Two of these hang a linear motor's laminated core under its carriage and pass on the thrust; 1,200 are needed a year, for dry indoor use. The core's back has a T-slot, 7.6 mm wide at the mouth for 2.2 mm, then 11.1 mm wide for 2.8 mm, and is 22 or 34 mm long, while the carriage face that it must be drawn against has a groove 7.1 mm wide and 1.5 mm deep above the slot. M4 screws come down through the groove, 13 mm apart, and reach 5.3 mm below its roof; each key carries half of 950 N of magnetic pull and half of 240 N of thrust.

Laminations only 0.5 mm thick cannot hold a thread, so a T-shaped key in their slot holds it for them. Its foot is 10.5 mm wide and 2.5 mm thick. Its stem is 7 mm wide and stands 1.2 mm out of the core. The groove is 1.5 mm deep, so 0.3 mm stays free above the stem, and the screws pull the core's back hard against the carriage rather than the key against the groove's roof. The stem fits the groove with 0.05 mm a side, so it takes the thrust and the screws do not have to.

At 22 mm long, one key suits both cores. The M4 threads run right through its 5.9 mm height, and the screws engage 5 mm of it. S235 gives the thread its strength, and fills the slot with iron again.

The key is milled from flat bar in two set-ups, tumbled and zinc plated. A 0.3 mm chamfer leads the stem into its groove.

The part in OpenSCAD (millimetres):

```openscad
// Core key. A T-key; its shoulders, on z = 0, draw the core up against the carriage.

$fn = 96;

LEAD_IN = 0.3;
KEY_L = 22;
KEY_SCREW_PITCH = 13;
KEY_STEM_W = 7;
KEY_FOOT_W = 10.5;
KEY_FOOT_T = 2.5;
KEY_LIP = 2.2;
KEY_PROUD = 1.2;
eps = 0.01;

function row(count, pitch) = [for (i = [0 : count - 1]) (i - (count - 1) / 2) * pitch];

// A block centred on the z axis, from the underside of the foot up to z = top.
module block(w, l, top) {
    translate([-w / 2, -l / 2, -KEY_FOOT_T])
        cube([w, l, KEY_FOOT_T + top]);
}

module stem() {
    top = KEY_LIP + KEY_PROUD;
    hull() {
        block(KEY_STEM_W, KEY_L, top - LEAD_IN);
        block(KEY_STEM_W - 2 * LEAD_IN, KEY_L - 2 * LEAD_IN, top);
    }
}

difference() {
    union() {
        block(KEY_FOOT_W, KEY_L, 0);
        stem();
    }
    for (y = row(2, KEY_SCREW_PITCH))
        translate([0, y, -KEY_FOOT_T - eps])
            cylinder(h = KEY_FOOT_T + KEY_LIP + KEY_PROUD + 2 * eps, r = 4 / 2);
}
```
